This ring frames the lid on top of a robot vacuum cleaner. It is in full view beside the lid, which is painted turquoise. Datum: machine centre, deck top z = 0, y aft.

- Deck: radius 132.4, edged by a raised rim in its rear half. Nine wells, 5.6 wide and 3.8 deep, with 2.6 holes through their 1.6 floors, at (0, 126.5), (±100, −72), (±103, 68), (±14.5, −71), (±39.5, −71).
- Lid: top at z = 4, bounded by radius 111.6 about (0, 9) and 189.6 about (0, 122.7).
- Start button at (0, −100): Ø18, with a Ø21 flange from z = 0.7 to 1.9; it rises 0.4.
- Hinge pins lie in open saddles along y = −78, x = ±(18 to 36), tops at z = −0.15. They must not lift out. The lid's arms are pressed onto them at x = ±(22.5 to 31.5) and turn with them; the arms' eyes reach up to z = 1.4.
- Forced open, the lid's two arms push up on the ring's lower edge at (±27, −67) with 45 N each.

100,000 a year.

The ring has to hide its fixings, hold down the pins and stop the lid. I mould it in ABS and paint it to match the lid.

It is a 2.5 mm plate, flush with the lid, on a 1.8 mm outer skirt and a 1.6 mm rim round the opening; both stand on the deck. The opening leaves about 0.5 mm round the lid and 1.2 mm at its front.

Nine 5 mm bosses reach down into the wells and take ST2.2 screws from below, so no head shows. Their bores end 2 mm under the visible face. Two of them flank each lid arm, 12.5 mm to either side, and take its 45 N close by.

Four 3 mm posts end 0.15 mm above the hinge pins and keep them in their saddles. Between the posts the plate passes 0.1 mm over the arms' eyes, which meet it first if the lid is pulled up. The button passes an 18.5 mm hole, and a 22 mm recess behind it, up to z = 2.3, gives its flange the 0.4 mm of play.

The part in build123d (millimetres):

```python
"""Trim ring. Here z counts from the floor: the deck's top is at z = 70."""

from build123d import *

SIDES = (1, -1)  # left, right
THIN = 1.6  # small mouldings
DRAFT = 1.0
RIB_DRAFT = 0.6
PILOT_22 = 1.7
BOSS_22 = 5.0
HEIGHT = 74
DECK = 70
BUTTON_Y = -100
BUTTON_D = 18
BUTTON_FLANGE = (0.7, 1.9)
BUTTON_PLAY = 0.4
RING_R = 132
RING_T = 2.5
LID_Y = 9
LID_R = 112
LID_FRONT_Y = -68
LID_FRONT_R = 190
HINGE_X = 27
HINGE_Y = -78
RING_SCREWS, RING_FOOT = [(0, 126.5), *[(side * x, y) for x, y in ((100, -72), (103, 68), (HINGE_X - 12.5, -71), (HINGE_X + 12.5, -71)) for side in SIDES]], 66.2


def mirrored(*places):
    return [(side * x, y) for x, y in places for side in SIDES]


def discs(d, *places):
    with BuildSketch() as outline:
        with Locations(*(places or [(0, 0)])):
            Circle(d / 2)
    return outline.sketch


def figure(*points, r=0):
    """A closed outline through points, its corners rounded by r. A point in a list is the middle of an arc."""
    path = [*points, points[0]]
    edges = [Edge.make_three_point_arc(path[k - 1], tuple(point), path[k + 1]) if isinstance(point, list) else Edge.make_line(point, path[k + 1])
             for k, point in enumerate(points) if not isinstance(path[k + 1], list)]
    with BuildSketch() as outline:
        add(Face(Wire(edges)))
        if r:
            fillet(outline.vertices(), r)
    return outline.sketch


def prism(outlines, z0, z1, draft=0, on=Plane.XY):
    """Solids from z0 to z1 above a plane, which narrow by the draft from z0 on."""
    solids = []
    for outline in outlines if isinstance(outlines, list) else [outlines]:
        for face in outline.faces():
            face, rise = face if face.normal_at().Z > 0 else -face, Vector(0, 0, abs(z1 - z0))
            solid = Solid.extrude_taper(face, rise, draft) if draft else Solid.extrude(face, rise)
            solids.append(on.offset(z0).location * (solid if (solid.center().Z > 0) == (z1 > z0) else solid.mirror(Plane.XY)))
    return solids


def pad(outlines, z0, z1, draft=0, on=Plane.XY):
    add(prism(outlines, z0, z1, draft, on))


def pocket(outlines, z0, z1, draft=0, on=Plane.XY):
    add(prism(outlines, z0, z1, draft, on), mode=Mode.SUBTRACT)


def spin(profile, mode=Mode.ADD):
    revolve(Plane.XZ * profile, Axis.Z, mode=mode)


def lid_outline(grow, front=0):
    return discs(2 * (LID_R + grow), (0, LID_Y)) & discs(2 * (LID_FRONT_R + grow), (0, LID_FRONT_Y + LID_FRONT_R + front))


under = HEIGHT - RING_T
with BuildPart() as ring:
    spin(figure((0, DECK), (RING_R, DECK), (RING_R - 0.05, HEIGHT - 2), [RING_R - 0.65, HEIGHT - 0.6], (RING_R - 2.05, HEIGHT), (0, HEIGHT)))
    pocket(discs(2 * (RING_R - 1.8)) - lid_outline(THIN), DECK, under)
    pocket(lid_outline(0.08), HEIGHT + 0.5, DECK - 0.1, DRAFT)
    pad(discs(BOSS_22, *RING_SCREWS), under, RING_FOOT, DRAFT)
    pocket(discs(PILOT_22, *RING_SCREWS), RING_FOOT, under + 0.5, RIB_DRAFT)
    pad(discs(3, *mirrored((HINGE_X - 7, HINGE_Y), (HINGE_X + 7, HINGE_Y))), under, DECK)  # keep the hinge pins down
    pocket(discs(BUTTON_D + 0.5, (0, BUTTON_Y)), DECK, HEIGHT)
    pocket(discs(BUTTON_D + 4, (0, BUTTON_Y)), DECK, DECK + BUTTON_FLANGE[1] + BUTTON_PLAY)

result = ring.part
```
